A stand on swivel castors, 1.5 t with its load, is pushed by hand between two parallel guide rails and must end up centred within a few millimetres. Each side of the stand is a steel tube 150 mm high, and the flat inner face of the rail runs 143 mm away from it at the height of that tube; design the piece that bridges this gap at two places on each side, steers the stand in when it arrives off line, and then holds it sideways. Expect rubbing and pushes of about 1 kN, in either direction of travel. Yearly need: 160.

Rollers would steer more smoothly, but a stand is rolled in slowly and seldom, so a fixed steel skid is enough. It is a flat plate, 20 thick, laser cut from S235 and welded by its long edge to the tube.

It stands out 141, which leaves 2 of play to the rail. Two opposite skids thus let the stand wander by only 2 either way.

The nose is 80 long. From there both flanks fall back over 220 to a depth of 15 at the ends, a slope of 30°. A stand that comes in off line meets the rail's end on this slope and is pushed over. Both flanks are alike, so the skid works on the way in and out and fits either side of the stand. The root is 520 long, so the weld carries a 1 kN push with ease. The 20 mm edge gives the rubbing nose a broad face.

CAD program (CadQuery, mm):

```python
"""Stand skid."""

import cadquery as cq

TUBE = 80
GUIDE_Y = 713
STAND_Y = 480
STAND_BEAM = (150, 100, 4, 1860)  # w, h, wall, length
STAND_SIDE = STAND_Y + STAND_BEAM[1] / 2
SKID_T = 20
SKID_PLAY = 2

out = GUIDE_Y - TUBE / 2 - SKID_PLAY - STAND_SIDE
skid = (
    cq.Workplane("XY")
    .polyline([(-260, 0), (260, 0), (260, 15), (40, out), (-40, out), (-260, 15)])
    .close()
    .extrude(SKID_T)
)

result = skid
```
